This is the rotating shaft of a milling spindle, 24,000 rpm and 6 N m at the peak, which clamps HSK-F63 holders with 11 kN; 200 a year. From the holder's seating face, bearings of 50 bore and 16 width start at 18 and 54 under an M45 x 1.5 nut, a rotor of 40 bore lies from 150 to 290 with an 8 wide balancing ring of 40 bore at each end, and bearings of 35 bore and 14 width start at 318 and 332 under an M30 x 1.5 nut. Inside, six gripper segments pass a 26 bore and hook outward to 34 across between 40 and 53.5, a 15.5 cone stem is guided as far as 81.8, and a disc spring stack, 22.5 across, fills 87 to 346 with 3.3 kN, or 4.8 released, round an 11 drawbar that comes out at the rear.

Holders wear the taper, and everything else must run true to it. I choose 42CrMo4, because it can be induction hardened at the taper alone and stays tough behind it. The shaft is drilled from both ends and turned; then taper and seats are ground in line.

The outside steps down from a 63 face through 50, 45, 43 and 40 to 35 and 30, so each piece slides on from the rear. A 58 shoulder at 18 takes the front bearings. The rotor's seat is 40.05, a shrink fit that stays tight at speed.

Inside, the 1:10 taper leads to the 26 throat and the 35 groove for the segments' feet. The wall there is still 7.5 thick; 11 kN on 1,000 mm² is 11 MPa. A web from 81.8 to 87, with a 12.5 hole, stops the cone on one side and carries the springs on the other. The spring bore is 23. It leaves the thinnest wall, 2.3, at the rear thread's undercut, where only the nut's clamping force acts.

CAD program (FreeCAD, mm):

```python
"""Spindle shaft."""

import FreeCAD as App
import Part
from FreeCAD import Vector


def steps(z, *sections):
    """The outline of a stepped shaft or bore from z on; each section is (diameter, the z at which it ends)."""
    starts = [z, *(end for _, end in sections)]
    return [point for start, (d, end) in zip(starts, sections) for point in ((d, start), (d, end))]


LEAD_IN = 0.5
ROTOR_SHRINK = 0.05
STATOR = (100, 64, 150, 290)  # outside, bore, from z, to z
ROTOR_BORE = 40
BALANCING_RINGS = (STATOR[2] - 8, STATOR[3])  # the built-up shaft is balanced to ISO 21940 G2.5 by grub screws in these two planes; they differ from shaft to shaft and are left undrawn
TAPER = (38.5, 36, 25)  # HSK-F63, DIN 69893-6: 1 in 10, and 38 at the gauge plane, 5 from the face
GROOVE_D, GROOVE_DEPTH, GROOVE_WIDTH, GROOVE_BORE = 35, 54, 14, 26  # the feet of the gripper's segments hook into the shaft; depth: to its far flank
CONE_GUIDE = (15.5, 81.8)  # with no tool in, the cone stops on the floor of its guide
SPRING_BORE, SPRING_ROOM, SHAFT_END = 23, (87, 346), 355

outside = [
    *steps(0, (63, 14), (58, 18), (50.01, 69), (45, 84), (43, BALANCING_RINGS[0]), (ROTOR_BORE + ROTOR_SHRINK, 300)),
    *steps(303, (39.8, 318), (35.01, 345), (30, SHAFT_END)),
]
bore = [
    (TAPER[0], 0),
    (TAPER[1] - 0.1, TAPER[2] + 1),
    (GROOVE_BORE + 2 * LEAD_IN, TAPER[2] + 1),
    (GROOVE_BORE, TAPER[2] + 1 + LEAD_IN),
    (GROOVE_BORE, GROOVE_DEPTH - GROOVE_WIDTH),
    *steps(GROOVE_DEPTH - GROOVE_WIDTH, (GROOVE_D, GROOVE_DEPTH)),
    (CONE_GUIDE[0] + 2 * LEAD_IN, GROOVE_DEPTH),
    *steps(GROOVE_DEPTH + LEAD_IN, CONE_GUIDE, (12.5, SPRING_ROOM[0]), (SPRING_BORE, SHAFT_END)),
]
grooves = [(42.6, 45, 69, 72.15), (27.6, 30, 345, 348.15)]  # diameter, diameter of the shaft there, from z, to z


def revolved(points):
    """An outline (d, z) turned about the Z axis."""
    corners = [Vector(d / 2, 0, z) for d, z in points]
    face = Part.Face(Part.makePolygon([*corners, corners[0]]))
    return face.revolve(Vector(0, 0, 0), Vector(0, 0, 1), 360)


def broken(points):
    """An outline (d, z) with a lead-in chamfer on each edge that stands out."""
    padded = [(points[0][0] - 9, points[0][1]), *points, (points[-1][0] - 9, points[-1][1])]
    out = []
    for before, (d, z), after in zip(padded, padded[1:], padded[2:]):
        if before[1] == z and d - before[0] > 3 * LEAD_IN and after[0] == d:
            out += [(d - 2 * LEAD_IN, z), (d, z + LEAD_IN)]
        elif after[1] == z and d - after[0] > 3 * LEAD_IN and before[0] == d:
            out += [(d, z - LEAD_IN), (d - 2 * LEAD_IN, z)]
        else:
            out.append((d, z))
    return out


shaft = revolved([*bore, *broken(outside)[::-1]])
for d, crest, start, end in grooves:
    shaft = shaft.cut(revolved([(d, start), (d, end), (crest + 0.2, end), (crest + 0.2, start)]))

result = shaft.removeSplitter()
Part.show(result)
```
